In a robot's wrist a small gear motor turns the gripper through this pinion, which meshes with a 45-tooth wheel of module 1, 33 mm away. Measured from the motor's face, the motor's 8 mm shaft with its 3 mm key reaches to 32 mm, a 15 × 32 × 9 ball bearing stands from 14 to 23 mm, bonded into its seat in front of the motor's screws, and the wheel's teeth run from 25 to 34 mm. The gripper's peak torque is 12 N m in either direction, and the motor's shaft should be spared the side load. The wrist is sealed and greased; one pinion per robot makes 40 a year.

The centre distance fixes 21 teeth. At 12 N m on the wheel they carry 12 / 0.0225 = 533 N, or about 570 N along the line of pressure. On a 9 mm face the root stress is near 180 MPa, so I choose 16MnCr5, turned, hobbed and case-hardened.

That side load would otherwise hang on the end of an 8 mm shaft. So the pinion has a journal of its own for the ball bearing, right beside the teeth, with only 11.5 mm from the bearing's middle to theirs. The journal is ground to k5, 15.001 to 15.009 mm, for a tight inner ring, and an 18 mm collar locates the ring and keeps it clear of the teeth.

The 9 mm bearing of the brief would not spare the motor's shaft, though. With its single row it tilts too easily to hold an overhung pinion, so 570 N × 11 mm = 6.3 N m would still pass through the bore into the shaft; over the 18.5 mm from the motor's face to the bearing's middle that is some 340 N of side load. So I choose a double-row angular contact ball bearing in its place, 15 × 32 × 13. Its rows bear on the axis some 16 mm apart, so 570 N × 11.5 mm = 6.6 N m puts about 410 N more on the row by the teeth and 410 N less on the other. With half the 570 N on each, that makes about 700 N and 125 N, where a row can stand about 2 kN at rest. Little but torque is left to the motor's shaft.

The wider bearing stands from 11.5 to 24.5 mm, 0.5 mm clear of the motor's screws and of the wheel. I ask the designer of its seat to sink the floor from 14 to 11.5 mm and to leave the rim at 23 mm, clear of the wheel's circlip. A second bearing beyond the teeth would need a new seat, sunk 5 mm into the wrist's floor.

The bore slides on the motor's shaft, with a 3 mm keyway right through. About 2 mm of steel remains between the keyway's corners and the journal. The bearing has a cost: it covers the motor's screws, so it must be drawn out together with the pinion before the motor can be changed.

The part in CadQuery (millimetres):

```python
"""Roll pinion."""

import math
import cadquery as cq

LEAD_IN = 0.5
PRESS = 0.02


def polar(radius, angle):
    return radius * math.cos(math.radians(angle)), radius * math.sin(math.radians(angle))


ROLL_GEARS = (1, 45, 21)  # module, wheel, pinion
BACKLASH = 0.08
BULKHEAD_X = (56, 64)
PINION_BEARING = (15, 32, 13)  # double-row, to hold the overhung pinion against tilting
PINION_BEARING_Z = 11.5
PINION_JOURNAL = (PINION_BEARING[0] + PRESS / 2, PINION_BEARING_Z - 1, PINION_BEARING_Z + PINION_BEARING[2])  # k5
ROLL_GEAR_SPAN = (-39, -30)


def keyway_top(d, width):
    return d / 2 + width / 2 - 0.2


def half_tooth(module, teeth, radius):
    """Half the angle, in radians, that an involute tooth of 20 degrees spans at that radius."""
    pitch_r, pressure = module * teeth / 2, math.radians(20)
    roll = math.acos(min(1, pitch_r * math.cos(pressure) / radius))
    return (math.pi * module / 2 - BACKLASH) / (2 * pitch_r) + math.tan(pressure) - pressure - math.tan(roll) + roll


def spur_teeth(module, teeth, z0, z1):
    """The gaps to cut from a blank, so that a tooth stands on +x."""
    pitch_r = module * teeth / 2
    root, beyond = pitch_r - 1.25 * module, pitch_r + 1.2 * module
    start = max(root, pitch_r * math.cos(math.radians(20)))

    def point(r):
        return polar(r, 180 / teeth - math.degrees(half_tooth(module, teeth, r)))

    flank = [point(start + (beyond - start) * (k / 5) ** 1.5) for k in range(6)]
    lower = [(x, -y) for x, y in flank]
    root_x, root_y = point(root)
    gap = (
        cq.Workplane("XY", origin=(0, 0, z0))
        .moveTo(root_x, -root_y)
        .lineTo(*lower[0])
        .spline(lower[1:], includeCurrent=True)
        .lineTo(*flank[-1])
        .spline(flank[-2::-1], includeCurrent=True)
        .lineTo(root_x, root_y)
        .close()
        .extrude(z1 - z0)
        .val()
    )
    return cq.Workplane("XY").polarArray(0, 180 / teeth, 360, teeth).eachpoint(lambda loc: gap.moved(loc))


def tip_diameter(module, teeth):
    return module * (teeth + 2)


start, stop = (BULKHEAD_X[1] + z for z in ROLL_GEAR_SPAN)
journal, foot, shoulder = PINION_JOURNAL
module, _, teeth = ROLL_GEARS

journal_r = journal / 2
collar_r = (PINION_BEARING[0] + 3) / 2
tip_r = tip_diameter(module, teeth) / 2
bore_r = 8.02 / 2

# Turned blank, with a lead-in on each end of the journal, teeth and bore
pinion = (
    cq.Workplane("XZ")
    .polyline([
        (bore_r + LEAD_IN, foot),
        (journal_r - LEAD_IN, foot),
        (journal_r, foot + LEAD_IN),
        (journal_r, shoulder),
        (collar_r, shoulder),
        (collar_r, start),
        (tip_r - LEAD_IN, start),
        (tip_r, start + LEAD_IN),
        (tip_r, stop - LEAD_IN),
        (tip_r - LEAD_IN, stop),
        (bore_r + LEAD_IN, stop),
        (bore_r, stop - LEAD_IN),
        (bore_r, foot + LEAD_IN),
    ])
    .close()
    .revolve(360, (0, 0, 0), (0, 1, 0))
)

pinion = pinion.cut(spur_teeth(module, teeth, start, stop))

# Hub keyway
keyway = cq.Workplane("XY", origin=(0, 0, foot)).box(
    keyway_top(8, 3), 3, stop - foot, centered=(False, True, False)
)
pinion = pinion.cut(keyway)

result = pinion
```
